Needed: 600 pins a year for the leg joints of a motion platform. Each pin joins a two-cheeked fork to an eye that rocks between the cheeks.

Datum: outer face of one cheek, on the pin's axis.

- Cheeks: 0 to 14 mm and 41 to 55 mm deep, bored 20 mm, with a 0.5 mm chamfer at the datum face.
- Eye: two bronze bushes with a finished bore of 20.00 mm, bearing over 25.8 mm in the middle.
- The outer cheek face has two M4 threads, 15 mm to each side of the axis, in a round end of 42 mm diameter.
- The pin must not turn in the cheeks and must come out from one side with hand tools.
- Nothing may stand beyond the far cheek.
- Load: 6.4 kN peak across the pin, reversing. The bushes are not greased.

Strength is not the difficulty. Between cheek and bush the bending moment is 3.2 kN × 14 mm = 45 N m, or 57 MPa in a 20 mm pin. Wear is, since an ungreased bronze bush rocks on it all its life. So I use 42CrMo4, turned, induction hardened on the shank and ground to Ø19.96. That slides through the cheeks by hand and leaves 0.04 mm in the bushes.

A Ø42 head, as wide as the cheek's end, takes the two M4 screws. They stop the pin turning, so the wear stays in the replaceable bushes and not in the cheeks. The head is 7.5 mm thick, which sinks the screw heads in 4.4 mm counterbores with 3.1 mm left beneath them.

Under the head a round-bottomed groove, 0.3 mm deep, lets the grinding wheel run out. Its radius is 0.6 mm, so it meets the head at Ø20.56, inside the chamfer in the cheek, which opens to Ø21. A 1 mm radius would meet the head at Ø21.36, catch on that edge and hold the head 0.02 mm off the cheek. One of 0.8 mm would meet it at Ø20.96, and the pin's 0.04 mm of play in the cheeks would use up that gap. The shank is 55 mm long and ends flush with the far cheek, with a 1 mm chamfer to find the bores.

The part in FreeCAD (millimetres):

```python
"""Joint pin."""

import math

import FreeCAD as App
import Part
from FreeCAD import Vector

CLEAR = {3: 3.4, 4: 4.5, 5: 5.5, 6: 6.6, 8: 9, 10: 11}
SINK = {4: (8, 4.4), 5: (9.5, 5.5), 8: (14, 8.5)}  # counterbore and its depth
LEAD_IN = 0.5
PIN_D, PIN_PLAY, PIN_HEAD_D, PIN_HEAD_T, PIN_SCREW_R = 20, 0.04, 42, 7.5, 15
UNDERCUT = (1.2, 0.3)  # round-bottomed, for the grinding wheel; it meets the head inside the cheek's chamfer
JAW_W = 55


def drill(at, along, d, depth):
    """A hole from a point on a face."""
    return Part.makeCylinder(d / 2, depth, at, along)


def counterbore(at, along, d, through):
    return drill(at, along, CLEAR[d], through).fuse(drill(at, along, *SINK[d]))


DOWN = Vector(0, 0, -1)
SIDES = (1, -1)

r, head, cove = (PIN_D - PIN_PLAY) / 2, PIN_HEAD_D / 2, UNDERCUT[0] / 2
cove_r = r - UNDERCUT[1] + cove  # centre of the undercut's round
cove_z = -cove - math.sqrt(cove**2 - (cove_r - r)**2)  # where the round runs out on the shank

outline = Part.makePolygon([Vector(x, 0, z) for x, z in (
    (cove_r, 0), (head, 0), (head, PIN_HEAD_T - LEAD_IN),
    (head - LEAD_IN, PIN_HEAD_T), (0, PIN_HEAD_T),
    (0, -JAW_W), (r - 1, -JAW_W), (r, 1 - JAW_W), (r, cove_z))])
undercut = Part.Arc(Vector(r, 0, cove_z), Vector(r - UNDERCUT[1], 0, -cove), Vector(cove_r, 0, 0)).toShape()
section = Part.Face(Part.Wire(outline.Edges + [undercut]))
pin = section.revolve(Vector(0, 0, 0), Vector(0, 0, 1), 360)

for s in SIDES:
    pin = pin.cut(counterbore(Vector(s * PIN_SCREW_R, 0, PIN_HEAD_T), DOWN, 4, PIN_HEAD_T))

result = pin.removeSplitter()
Part.show(result)
```
